- The moving plate of a spring-applied brake. Springs press it on a friction disc; a magnet pulls it back 0.2 mm.
- Datum: brake axis.
- Magnet pole faces: rings of 21 to 29.6 mm and 40 to 50 mm diameter.
- Six springs, 2.5 mm thick, at radius 22.4, every 60° from 0°, 42 N together.
- Friction disc: rubs from 33 to 39.6 mm diameter.
- Three fixed spacers, 4.5 mm thick, at radius 22.4, at 30°, 150° and 270°. They stop the plate from turning against 0.27 N m.
- Two 0.8 mm leads pass at 90°, radius 22.4.
- A square hub, 19.7 mm over its corners, turns inside.
- It must drop when the current ends.
- One per motor, 20,000 motors a year.

The plate closes the magnet's circuit, so it is soft DC01 steel. It is blanked, then ground flat, because the stroke is only 0.2 mm.

It covers both pole rings: 50 mm outside, with a 21 mm bore that clears the hub's corners by 0.6 mm. It is 2.3 mm thick with its plating. Over the 29.6 mm edge of the inner pole this gives π × 29.6 × 2.25 = 209 mm² of steel for the flux.

Three notches, 4.7 mm wide, slide on the spacers with 0.1 mm at each side and 0.4 mm at the bottom. The brake's torque loads them with 0.27/0.0224 = 12 N in all, so plain edges are enough. A fourth notch of the same shape lets the leads through. The springs push on the solid rim between the notches.

Both faces carry 0.025 mm of non-magnetic nickel. Without that gap, leftover magnetism could hold the plate after switch-off.

The part in CadQuery (millimetres):

```python
"""Armature."""

from math import cos, hypot, radians, sin
import cadquery as cq

BRAKE_D = 50
POLE_BORE = 21
LEAD_SLOT_W = 4.7
BRAKE_CIRCLE, BRAKE_SCREW_0 = 44.8, 30
ARMATURE_T = 2.3
NOTCH_R = 1.3
NOTCH_PLAY = 0.3


def polar(radius, angle):
    return radius * cos(radians(angle)), radius * sin(radians(angle))


def notched_disc(angles, thickness):
    """A brake plate, with round-bottomed notches in its rim."""
    disc = cq.Workplane("XY").circle(BRAKE_D / 2).extrude(thickness)
    for angle in angles:
        notch = (
            cq.Workplane("XY")
            .moveTo(*polar(BRAKE_CIRCLE / 2 - NOTCH_PLAY + 5, angle))
            .slot2D(10 + LEAD_SLOT_W, LEAD_SLOT_W, angle)
            .extrude(thickness)
        )
        disc = disc.cut(notch)
    return (
        disc.edges("|Z")
        .filter(lambda e: hypot(e.Center().x, e.Center().y) > BRAKE_D / 2 - 0.01 and abs(e.Center().y) > 0.01)
        .fillet(NOTCH_R)
    )


armature = (
    notched_disc([90, *(BRAKE_SCREW_0 + 120 * k for k in range(3))], ARMATURE_T)
    .faces(">Z")
    .workplane(origin=(0, 0, ARMATURE_T))
    .hole(POLE_BORE)
)

result = armature
```
